- Joins a vacuum pump's crankcase to its motor and carries the main bearing.
- Datum: shaft axis on the crankcase's rear face; z toward the motor, x toward the mains side, y up.
- Crankcase: bore 47 mm; M6 threads at x, y = ±22.
- Bearing: 35 mm outside, z = −4 to 7, pushed toward the crank.
- Motor shell: starts at z = 13, mouth 88.7 mm, opened slightly by the stator. Four M4 bolts on radius 55 at 35, 145, 235 and 305° end at z = 5.
- Live windings: out to radius 41 from z = 11.5; keep 2 mm away.
- The rotor, 49.4 mm across, is already on the shaft when this part is screwed on.
- Leads: 8 mm grommet at x = 36.
- Side covers: inner radius 59.5, one M4 screw each at z = 7.5, y = 0. Housing covers at y = ±53.
- Loads: 320 N radial; motor torque 80 W / 149 rad/s = 0.54 N·m.
- 3,000 a year.

The part must centre three things on one axis: crankcase, bearing and motor shell. Between them it needs only a thin web and a few ears, which would waste much bar. I die-cast it in A380 and turn the fits from both sides.

A 46.97 mm register enters the crankcase. The 35 mm bearing seat ends in a 3 mm lip on the crank side, which takes the shaft's thrust. The spigot for the shell is 88.74 mm, slightly over the empty mouth, because the stator opens it.

The web is 4 mm thick. Its four M6 screws are countersunk, and go in past the rotor: their heads reach in to 31.1 − 5.65 = 25.5 mm from the axis, and the rotor ends at 24.7. The rim is cast with an opening of about 86 mm, which leaves 2.1 mm to the live windings.

Six ears 8.2 mm wide rise from the web. Four are tapped for the tie bolts, with 8 mm of thread engaged, and two for the side covers' screws. The height of 105.4 mm clears each housing cover by 0.3 mm.

The model, in build123d:

```python
"""Motor flange. With stock: the casting, whose faces to be turned lean by as much again."""

from math import cos, radians, sin, tan
from build123d import *

SLIP = 0.03
CAST_DRAFT = 1.5
WALL = 2
CLEAR = {4: 4.5, 5: 5.5, 6: 6.6}
PITCH = {4: 0.7, 5: 0.8, 6: 1, 8: 1.25}
CASE_Y = 66
CASE_Z = 53
REGISTER_D = 47
FLANGE_PITCH = 44  # these screws go in past the rotor
SINK_D = 12.6  # ISO 15065, for M6 heads
MAIN_BEARING = (15, 21.4, 35, 11)
FLANGE_T = 13
WEB_T = 4
SPIGOT_H = 3
SHELL_R = 49
SHELL_STEP = 88.7
RIM_R = 43.2  # the rim stands 2 clear of the live end windings (IEC 61010-1)
MOUTH_FIT = 0.04  # the spigot is larger than the empty shell's mouth, which the stator opens a little
TIE_R, TIE_ANGLES = 55, (35, 145, 235, 305)
HUB_H = 7
MAIN_FLOOR = -4
LEAD_X = 36
GROMMET_HOLE = 8
SIDE_R = 61.5
SIDE_SCREW_Y = 73.5
DOWN = (Align.CENTER, Align.CENTER, Align.MAX)
CUT = Mode.SUBTRACT


def polar(r, angle):
    return r * cos(radians(angle)), r * sin(radians(angle))


def radial(angle, r, z):
    """The plane that faces outward at an angle about z."""
    return Plane(origin=(*polar(r, angle), z), x_dir=(0, 0, 1), z_dir=(*polar(1, angle), 0))


def outline(points, mode=Mode.ADD):
    """A polygon in the open sketch; a third number rounds that corner."""
    with BuildSketch() as s:
        with BuildLine():
            Polyline([p[:2] for p in points], close=True)
        make_face()
        for p in points:
            if len(p) > 2 and p[2]:
                fillet(s.vertices().sort_by_distance((*p[:2], 0))[0], p[2])
    face = s.face()
    add(face if face.normal_at().Z > 0 else -face, mode=mode)


def turned(points, mode=Mode.ADD):
    """An (r, z) outline, revolved about z in the open part."""
    with BuildSketch(Plane.XZ) as s:
        outline(points)
    revolve(s.sketch, Axis.Z, mode=mode)


def drilled(d, depth, thread=0, thread_depth=0):
    """The room of a blind hole below z = 0, with its 140 degree point and its thread."""
    with BuildPart() as p:
        turned([(0, 0), (d / 2, 0), (d / 2, -depth), (0, -depth - d / 2 * tan(radians(20)))])
        if thread:
            Cylinder(thread / 2, thread_depth, align=DOWN)
    return p.part


def tapped(d, depth):
    return drilled(d - PITCH[d], depth + 2 * PITCH[d], d, depth)


stock = 0

edge, seat, spigot = SIDE_R - WALL, MAIN_BEARING[2] / 2 - stock, (SHELL_STEP + MOUTH_FIT) / 2 + stock
register, top, end, lean = (REGISTER_D - SLIP) / 2 + stock, FLANGE_T + stock, FLANGE_T + SPIGOT_H, stock
with BuildPart() as p:
    with BuildSketch(Plane.XY.offset(-stock)):
        Circle(edge)
        Rectangle(2 * edge, 2 * CASE_Z - 0.6, mode=Mode.INTERSECT)
    extrude(amount=WEB_T + stock, taper=CAST_DRAFT)
    with BuildSketch(Plane.XY.offset(WEB_T)), Locations(*[Rot(0, 0, a) * Pos(edge - 0.3, 0) for a in (*TIE_ANGLES, 0, 180)]):
        RectangleRounded(20, 8.2, 2, align=(Align.MAX, Align.CENTER))
    extrude(amount=top - WEB_T, taper=CAST_DRAFT)
    turned([(0, -HUB_H), (register, -HUB_H), (register + lean / 2, -stock, 1.5 * stock), (SHELL_R + 1, -stock), (SHELL_R + 1, WEB_T),
            (SHELL_R - 1, WEB_T, 1), (SHELL_R - 1.3, top), (spigot + lean / 2, top, 1.5 * stock), (spigot, end), (0, end)])
    turned([(0, -HUB_H), (14.3, -HUB_H), (14.5, MAIN_FLOOR + stock), (seat - lean, MAIN_FLOOR + stock, 1.5 * stock), (seat, HUB_H), (21, HUB_H),
            (21.3, WEB_T, 1), (RIM_R - 0.5, WEB_T, 0.6), (RIM_R, end), (0, end)], CUT)
    if not stock:
        with Locations((0, 0, WEB_T)), GridLocations(FLANGE_PITCH, FLANGE_PITCH, 2, 2):
            CounterSinkHole(CLEAR[6] / 2, SINK_D / 2, counter_sink_angle=90)
        with Locations(*[polar(TIE_R, a) for a in TIE_ANGLES]):
            Hole(2)
        with Locations((LEAD_X, 0)):
            Hole(GROMMET_HOLE / 2)
        with Locations(*[radial(a, edge, SIDE_SCREW_Y - CASE_Y) for a in (0, 180)]):
            add(tapped(4, 8), mode=CUT)

result = p.part
```
